The head of our counter-top laser marker is open at the nose and needs a closing panel that carries the two buttons, focus and start.

Take the floor's front end and underside as datum. Floor and cover together are 110 wide and 108 high, with 11 mm corners above and 5.5 below. Their front ends are upright to 31 up, then lean back 24 degrees, with a 5 mm radius between. The panel should close this end fully and sit flush all round. The floor's end has two M2.5 threads at x ±47, 6 up; the cover offers none.

The buttons have M16 threads, 15 long, under 18 mm heads, and nuts 3 thick. They belong at x ±27.5, 74 up, square to the slope. A press takes 3 N. Hands touch this panel all day, and it comes off for service. 2,000 a year.

One bend makes the whole shape, so it is 5052 sheet, 4 mm thick, cut by laser and bent 24 degrees. 5052 takes the bend's 5 mm inner radius without cracking, and that radius matches the cover's end.

Only two screws hold it, in 2.9 mm holes at the foot, where the floor has its threads. The sloped part lies against the cover's end, so a press on a button pushes the panel onto its support and doesn't pull at the screws.

The button holes are 16.2 for the M16 threads and covered by the 18 mm heads. With 4 mm of sheet and a 3 mm nut, the 15 mm thread is long enough.

The length after bending varies a little, so the blank has stock at the top, and that edge is milled flush with the cover's outline afterwards. The outer edge is rounded by 0.6, so hands don't meet a laser-cut corner.

The model, in build123d:

```python
"""Front panel. Heights count from the floor's underside, and y runs to the rear from the panel's outer face at the foot, so the floor's front end is at y = 4."""

import math
from typing import NamedTuple
from build123d import *

class PushButton(NamedTuple):
    """A panel button; lengths count from the panel's front."""
    head: float
    thread: float
    pitch: float
    thread_l: float
    depth: float
    tags: tuple  # the last two close when it is pressed
    tag_l: float
    travel: float
    nut: float  # across flats


FOOT_H = 3
STROKE = 120
ANCHOR_Z = 72
LEAD_IN = 0.5
MOTOR_L = 51
NUT_BLOCK_H = 8
INNER_H = 168
INNER_Z = ANCHOR_Z + FOOT_H + MOTOR_L + NUT_BLOCK_H + STROKE
SADDLE_T = 12
SADDLE_SINK = 2
HEAD_Z = INNER_Z + INNER_H + SADDLE_T - SADDLE_SINK
HEAD_W, HEAD_H, HEAD_FRONT, HEAD_REAR = 110, 108, -292, 66
HEAD_TOP_R, HEAD_LOW_R = 11, 5.5
FLOOR_T = 9.5
PANEL_T = 4
SEAM_R = 0.4
FRONT_EDGE_R = 0.6  # only tumbled, as no jaw holds the bent panel clear of a corner rounder
KNEE_H, NOSE_ANGLE, KNEE_R = 32, 24, 5
NOSE_SLOPE = math.tan(math.radians(NOSE_ANGLE))
PANEL_SCREW_X = 47
PANEL_SCREW_LOW = 6
BUTTON_X, BUTTON_H, POWER_AT = 27.5, 74, (39.5, 85)
FRONT_BUTTON = PushButton(18, 16, 1, 15, 26, (-4, 0, 4), 7, 2.5, 18)  # all behind its head
BUTTON_PLAY = 0.2
CLEARANCE = {2: 2.2, 2.5: 2.9, 3: 3.4, 4: 4.5, 5: 5.5}
COUNTERBORE = {2.5: 5, 3: 6, 4: 7.5, 5: 9.5}
SUNK_HEAD = 2.24  # x d
SUNK = "ISO10642"
DOME = "ISO7380"
RIGHT = (1, 0, 0)
REAR = (0, 1, 0)
FRONT = (0, -1, 0)
NOSE_OUT = (0, -math.cos(math.radians(NOSE_ANGLE)), math.sin(math.radians(NOSE_ANGLE)))
SIDES = (-1, 1)
ABOVE = (Align.CENTER, Align.CENTER, Align.MIN)
BELOW = (Align.CENTER, Align.CENTER, Align.MAX)


def facing(point, way, x_way=None):
    """A place whose z axis points the given way."""
    return Plane(point, x_dir=x_way or (REAR if way[0] else RIGHT), z_dir=way).location


HEAD = Pos(0, 0, HEAD_Z)
FRONT_PANEL = HEAD * Pos(0, HEAD_FRONT, 0)
REAR_PANEL = HEAD * Pos(0, HEAD_REAR, 0)
BUTTONS = [FRONT_PANEL * facing((side * BUTTON_X, (BUTTON_H - KNEE_H) * NOSE_SLOPE, BUTTON_H), NOSE_OUT) for side in SIDES]
BUTTONS += [REAR_PANEL * facing((POWER_AT[0], 0, POWER_AT[1]), REAR)]


class Screws(NamedTuple):
    standard: str
    d: float
    length: float
    seats: list
    spare: float = 2  # in a blind hole, the pitches that the tap runs past the tip, and the drill past the tap


def seats(place, way, points):
    """Screw seats at points of a place, with the heads looking one way."""
    return [place * facing(point, way) for point in points]


FRONT_SCREWS = Screws(DOME, 2.5, 10, seats(FRONT_PANEL, FRONT, [(side * PANEL_SCREW_X, 0, PANEL_SCREW_LOW) for side in SIDES]))


def within(place, spots):
    """Places of the product, as the piece that stands at place sees them."""
    return Locations(*[place.inverse() * spot for spot in spots])


def round_bar(d, z0, z1, mode=Mode.ADD):
    """A cylinder on the z axis."""
    with Locations((0, 0, z0)):
        Cylinder(d / 2, z1 - z0, align=ABOVE, mode=mode)


def bore(d, z0, z1):
    round_bar(d, z0, z1, Mode.SUBTRACT)


def lead_in(d, z, size=LEAD_IN):
    """A chamfer at the upper mouth of a bore."""
    with Locations((0, 0, z)):
        Cone(d / 2, d / 2 + size, size, align=BELOW, mode=Mode.SUBTRACT)


def clearance_holes(screws, place, depth, counterbore=0):
    """Holes that the screws pass, with their countersinks or counterbores."""
    with within(place, screws.seats):
        bore(CLEARANCE[screws.d], -depth, 0)
        if screws.standard == SUNK:
            lead_in(screws.d, 0, (SUNK_HEAD - 1) * screws.d / 2)
        if counterbore:
            bore(COUNTERBORE[screws.d], 0, counterbore)


def head_section(y, low=0, high=HEAD_H):
    """The head's outline across, at y, between two heights; it extrudes toward the nose."""
    with BuildSketch(Plane.XZ.offset(-y)) as section:
        Rectangle(HEAD_W, HEAD_H, align=(Align.CENTER, Align.MIN))
        fillet(section.vertices().group_by(Axis.Y)[-1], HEAD_TOP_R)
        fillet(section.vertices().group_by(Axis.Y)[0], HEAD_LOW_R)
        with Locations((0, low)):
            Rectangle(2 * HEAD_W, high - low, align=(Align.CENTER, Align.MIN), mode=Mode.INTERSECT)
        if seam := section.vertices().filter_by(lambda corner: math.isclose(corner.Y, FLOOR_T)):
            fillet(seam, SEAM_R)
    return section.sketch


def behind_nose(y, inset):
    """Seen from the side: all that lies more than inset behind the bent nose whose foot stands at y."""
    knee = KNEE_H - inset * math.tan(math.radians(NOSE_ANGLE / 2))
    top, end = HEAD_H + 1, y + HEAD_REAR - HEAD_FRONT
    with BuildSketch(Plane.YZ) as side:
        Polygon((y + inset, -1), (end, -1), (end, top), (y + inset + (top - knee) * NOSE_SLOPE, top), (y + inset, knee), align=None)
        fillet(side.vertices().group_by(Axis.Y)[1], KNEE_R + PANEL_T - inset)
    return side.sketch


with BuildPart() as panel:
    extrude(behind_nose(0, 0), HEAD_W, both=True)
    extrude(behind_nose(0, PANEL_T), HEAD_W, both=True, mode=Mode.SUBTRACT)
    extrude(head_section(0), HEAD_H, both=True, mode=Mode.INTERSECT)  # trimmed flush with cover and floor
    outer = [edge for face in panel.faces() if face.normal_at().Y < -0.5 for edge in face.edges()]
    fillet([edge for edge in outer if outer.count(edge) == 1], FRONT_EDGE_R)
    with within(FRONT_PANEL, BUTTONS[:2]):
        Hole((FRONT_BUTTON.thread + BUTTON_PLAY) / 2, PANEL_T + 1)
    clearance_holes(FRONT_SCREWS, FRONT_PANEL, PANEL_T)

result = panel.part
```
